Ten of these are needed a year, two to a robot. Each goes over a battery and holds it down on a deck.

- Battery: 250 mm wide, 130 mm high, 6.5 kg. It stands on the same plane as the feet of this part; take that plane and the battery's middle as datum.
- Fixing points: M5 threads 142.5 mm to each side.
- Foam 4.5 mm thick lies between this part and the battery, squeezed to 3 mm at the sides and on top.
- The two copies stand 65 mm before and behind the battery's middle. Poles and a fuse box occupy the top within 12 mm of the middle, and the battery ends at 80 mm.
- Loads on the pair, in a van: 64 N upward, 32 N sideways.
- The battery must come out with hand tools.

A bent strip that follows the battery's outline holds it down and sideways with two screws. It is S235, 1.5 mm thick and 25 mm wide, laser-cut, bent and zinc-plated.

Inside, it is 256 mm wide and 133 mm high: the battery plus 3 mm of squeezed foam on each side and on top. The foam takes up the battery's tolerance and keeps it from rattling. The feet turn outward and have a 5.5 mm hole each, 10 mm from the end, where a key reaches from above.

Sideways load decides the section. One strap's share, 16 N, presses on a leg at about 65 mm and bends it above the foot: 1.0 Nm on 9.4 mm³ is 111 MPa, below half of yield. Upward, 32 N spread over the top gives no more than that. At 25 mm wide the strap clears the poles and stays on the battery's top. The feet are bent first.

The model, in FreeCAD:

```python
"""Battery strap."""

import FreeCAD as App
import Part
from FreeCAD import Vector

BATTERY = (250, 160, 130)
TRAY_T = 1.5
STRAP_W = 25
STRAP_FOOT = 16
LINER_GAP = 3
CLEAR = {3: 3.4, 4: 4.5, 5: 5.5, 6: 6.6, 8: 9}  # ISO 273, medium


def bent(shape, corners, radius):
    """Rounds the edges across the strap at these (x, z) corners."""
    places = [Vector(px, 0, pz) for px, pz in corners]
    edges = [e for e in shape.Edges if any(e.CenterOfMass.distanceToPoint(p) < 0.01 for p in places)]
    return shape.makeFillet(radius, edges)


STRAP_SPAN = BATTERY[0] + 2 * (TRAY_T + STRAP_FOOT)

x, toe, top = (BATTERY[0] + TRAY_T) / 2 + LINER_GAP, STRAP_SPAN / 2 + 10, BATTERY[2] + LINER_GAP + TRAY_T / 2

# The two faces of the sheet, half a thickness either side of its middle line
x_in, x_out = x - TRAY_T / 2, x + TRAY_T / 2
top_in, top_out = top - TRAY_T / 2, top + TRAY_T / 2

section = [
    (-toe, 0), (-x_in, 0), (-x_in, top_in), (x_in, top_in), (x_in, 0), (toe, 0),
    (toe, TRAY_T), (x_out, TRAY_T), (x_out, top_out), (-x_out, top_out), (-x_out, TRAY_T), (-toe, TRAY_T),
]
outline = Part.makePolygon([Vector(px, -STRAP_W / 2, pz) for px, pz in section + section[:1]])
part = Part.Face(outline).extrude(Vector(0, STRAP_W, 0))

# Bent at an inside radius of one thickness
part = bent(part, [(-x_out, TRAY_T), (-x_in, top_in), (x_in, top_in), (x_out, TRAY_T)], TRAY_T)
part = bent(part, [(-x_in, 0), (-x_out, top_out), (x_out, top_out), (x_in, 0)], 2 * TRAY_T)

for hole_x in (-STRAP_SPAN / 2, STRAP_SPAN / 2):
    part = part.cut(Part.makeCylinder(CLEAR[5] / 2, TRAY_T + 2, Vector(hole_x, 0, -1)))

result = part
Part.show(result)
```
